This piece parts six AA cells from the circuit board in a controller, and the battery cover clicks onto it. Heights are from the cover's underside, x and y from its centre. The cover is 92.8 x 60.8 mm inside, with its rim at 19.2 and a window 12.8 mm wide, from 3.9 to 6.7, in each 1.5 mm end wall; it should pull off with 20 N. Cells 14.3 mm across lie along y at 14.6 mm pitch, axes at 10.65. Seven contacts, 0.3 mm thick with 2.1 mm holes, sit at height 18.3: at y -21.8, x -29.2, 0 and 29.2; at y 21.8, x -41.7, -14.6, 14.6 and 31.3. Their inner edges are at y ±19.5. Two 1.1 mm wires rise at x -31.3 and 41.7, y 21.8. The board's underside is at 25.4. Screws 2.2 x 9.5 go up through it at x -39 and 40, y ±15.5. Keys press it at x -10 and 2, y ±24.4, and plugs at x -24 and 16, y -16, 0 and 16. One is needed.

Latches that flex and pegs that melt over the contacts both suit PA12, and sintering builds the undercuts without supports.

A 1.5 mm plate lies between cells and board, and its skirt enters the cover with 0.15 mm a side. From each end hangs a latch 12 mm wide and 1.2 mm thick. Its barb reaches 0.55 mm past the cover's inner face; over 12.3 mm of free length that strains the root by 1.5 x 1.2 x 0.55 / 12.3² = 0.7 %. The barb slopes both ways, so the cover also pulls off.

Two ribs with round cut-outs, 0.1 mm clear, space the cells. Seven 2 mm pegs are staked over the contacts, and 0.3 mm ridges keep these square. The pegs are printed plain, as the contacts' 2.1 mm holes can't pass the 3.4 mm heads. Each is 0.3 + 0.9 x (3.4 / 2)² = 2.9 mm long, which gives the contact's thickness and enough to melt into a head 0.9 mm high. On the other face, four screw wells carry the board, with the screw heads sunk in them out of the cells' way. Six thin props stand midway between neighbouring keys and plugs, and two 2.4 mm holes pass the wires.

The part in CadQuery (millimetres):

```python
"""Cell tray as printed, with plain pegs; set staked to True to draw them with their heads."""

import cadquery as cq

PITCH = 8
GAP = 0.1  # every side stands this far inside its pitch
LEAD_IN = 0.3
CASE_L, CASE_W, CASE_WALL = 12 * PITCH - 2 * GAP, 8 * PITCH - 2 * GAP, 1.5
COVER_H = 19.2
COVER_SEAT = 3
SENSOR_X = -24
MOTOR_X = 16
PORT_PROPS = [(x, y) for x in (SENSOR_X, MOTOR_X) for y in (-PITCH, PITCH)]
DISPLAY_X = -4
BOARD_Z = 25.4
SCREWS = [(x, y) for x in (-39, 40) for y in (-15.5, 15.5)]
SCREW_HOLE = 2.5
SCREW_SEAT = 23.2
WELL_R = 2.4
CELL_D, CELL_L, CELL_PITCH, CELL_Z = 14.3, 50.3, 14.6, 10.65  # AA cells, IEC LR6
CELL_X = [(k - 2.5) * CELL_PITCH for k in range(6)]
TRAY_Z, TRAY_T = 18.3, 1.5
TRAY_PLAY, SKIRT_T = 0.15, 1.3  # a side, in the cover
LATCH_X = CASE_L / 2 - CASE_WALL - 3 * TRAY_PLAY
LATCH_W, LATCH_T, LATCH_Z, LATCH_BARB = 12, 1.2, 6, 0.85  # the cover clicks on at both ends and pulls off with 20 N
STRIP_T = 0.3
STRIP_BASE = (19.5, 24)
PEG_D = 2
PEG_HEAD = (3.4, 0.9)
PEG_Y, PEG_OFF = 21.8, 5.2
BRIDGES = [(-2 * CELL_PITCH, -1), (0, -1), (2 * CELL_PITCH, -1), (-CELL_PITCH, 1), (CELL_PITCH, 1)]  # x, side
TERMINALS = [(CELL_X[0], 1), (CELL_X[-1], 1)]


def slab(length, width, z0, z1, places=((0, 0),)):
    """A block between two heights, at each place."""
    return cq.Workplane("XY", origin=(0, 0, z0)).pushPoints(places).rect(length, width).extrude(z1 - z0)


def post(radius, z0, z1, places):
    """A round boss between two heights, at each place."""
    return cq.Workplane("XY", origin=(0, 0, z0)).pushPoints(places).circle(radius).extrude(z1 - z0)


def peg(through, staked, places):
    """Points down through a wall; as printed it is as much longer as its head takes."""
    head_d, head_h = PEG_HEAD
    length = through + (0 if staked else head_h * (head_d / PEG_D) ** 2)
    part = post(PEG_D / 2, TRAY_Z, TRAY_Z - length, places)
    if staked:
        part = part.union(post(head_d / 2, TRAY_Z - through, TRAY_Z - through - head_h, places))
    return part


def strip_holes(bridge):
    return [(0 if bridge else PEG_OFF, PEG_Y)]


def latch():
    """Hangs from the tray's end; its barb has a ramp to go in and a steeper one to let go."""
    top, face = TRAY_Z + TRAY_T, LATCH_X + TRAY_PLAY
    return (
        cq.Workplane("XZ")
        .polyline([(LATCH_X, top), (face, LATCH_Z + 0.7), (face + LATCH_BARB, LATCH_Z), (face + LATCH_BARB, LATCH_Z - 0.4),
                   (face - 2 * GAP, LATCH_Z - 1.8), (face - LATCH_T + GAP, LATCH_Z - 1.8), (LATCH_X - LATCH_T, top)])
        .close()
        .extrude(LATCH_W / 2, both=True)
    )


staked = False

outer, top = (CASE_L - 2 * (CASE_WALL + TRAY_PLAY), CASE_W - 2 * (CASE_WALL + TRAY_PLAY)), TRAY_Z + TRAY_T
pegs = [(x - side * dx, side * y) for bridge, places in ((True, BRIDGES), (False, TERMINALS)) for x, side in places for dx, y in strip_holes(bridge)]

cells = (
    cq.Workplane("XZ")
    .pushPoints([(x, CELL_Z) for x in CELL_X])
    .circle(CELL_D / 2 + GAP)
    .extrude(CELL_L / 2, both=True)
)
cradles = slab(6 * CELL_PITCH + 1.6, 1.4, CELL_Z + 3, TRAY_Z, [(0, -9), (0, 9)]).cut(cells)

notch_x = LATCH_X + CASE_WALL / 2
result = (
    slab(*outer, COVER_H - COVER_SEAT + 0.2, top)
    .faces("<Z").edges().chamfer(LEAD_IN)
    .cut(slab(outer[0] - 2 * SKIRT_T, outer[1] - 2 * SKIRT_T, TRAY_Z - COVER_SEAT, TRAY_Z))
    .cut(slab(CASE_L, LATCH_W + 3, TRAY_Z - COVER_SEAT, TRAY_Z))  # the skirt leaves the latches free
    .cut(slab(CASE_WALL, LATCH_W + 3, TRAY_Z, top, [(-notch_x, 0), (notch_x, 0)]))
    .union(latch())
    .union(latch().rotate((0, 0, 0), (0, 0, 1), 180))
    .union(cradles)
    # ridges that keep the contacts square
    .union(slab(6 * CELL_PITCH, 1, TRAY_Z - STRIP_T, TRAY_Z, [(0, side * (STRIP_BASE[0] - 0.6)) for side in (-1, 1)]))
    .union(peg(STRIP_T, staked, pegs))
    # wells for the screws, on which the board lies
    .union(post(3.7, top, BOARD_Z, SCREWS))
    .cut(post(WELL_R, TRAY_Z, SCREW_SEAT, SCREWS))
    .cut(post(SCREW_HOLE / 2, -BOARD_Z, BOARD_Z, SCREWS))
    # props midway between the keys and between the plugs
    .union(post(1.2, top, BOARD_Z, [(DISPLAY_X, -24), (DISPLAY_X, 24), *PORT_PROPS]))
    # ways for the two supply wires
    .cut(post(1.2, TRAY_Z, top, [(x + PEG_OFF, PEG_Y) for x, _ in TERMINALS]))
)
```
